- Seals the cover of an underwater motor housing at 5 m depth, 49 kPa from outside.
- It lies in a rectangular groove, 4.2 mm wide and 2.3 mm deep. The groove's middle line is 99 × 297 mm, with 9 mm corner radii.
- A flat cover closes the groove face to face, so the groove's depth sets the squeeze. Screws stand at most 60 mm apart along the long sides; none stand in the middle of the short ends, where a rib 22 mm high on top of the cover stiffens it instead.
- Chlorinated water outside, 24 V electronics inside.
- It must stay in place while the cover is lowered, and survive being opened for repair.
- 40,000 a year.

Since the cover closes directly on the groove's edges, only the gasket's height sets its squeeze. I make it 3 mm high, so it stands 0.7 mm proud and is squeezed by 23%. That is enough to follow small waves in the cover, yet soft enough for the cover's rib to hold it down across the ends without a screw.

Rubber doesn't shrink in volume, so it needs somewhere to go. A width of 2.8 mm leaves 0.7 mm on each side, and the section fills about 78% of the groove. All four long edges are rounded by 1 mm, which also eases it in.

EPDM stands chlorinated water and keeps its spring. I mould the loop in one piece to the groove's outline: a cut cord would leave a joint to leak. The mould parts at half height, so flash stays off both sealing faces.

CAD program (CadQuery, mm):

```python
"""Cover gasket. Stands 0.7 proud of its groove, so that the cover squeezes it by a quarter."""

import cadquery as cq

GASKET = (99, 297, 9)  # middle line: width, length, corner


def gasket_loop(width, z, height):
    outer = (
        cq.Workplane("XY", origin=(0, 0, z))
        .box(GASKET[0] + width, GASKET[1] + width, height, centered=(True, True, False))
        .edges("|Z")
        .fillet(GASKET[2] + width / 2)
    )
    inner = (
        cq.Workplane("XY", origin=(0, 0, z))
        .box(GASKET[0] - width, GASKET[1] - width, height, centered=(True, True, False))
        .edges("|Z")
        .fillet(GASKET[2] - width / 2)
    )
    return outer.cut(inner)


gasket = gasket_loop(2.8, 0, 3).faces("|Z").edges().fillet(1)

result = gasket
```
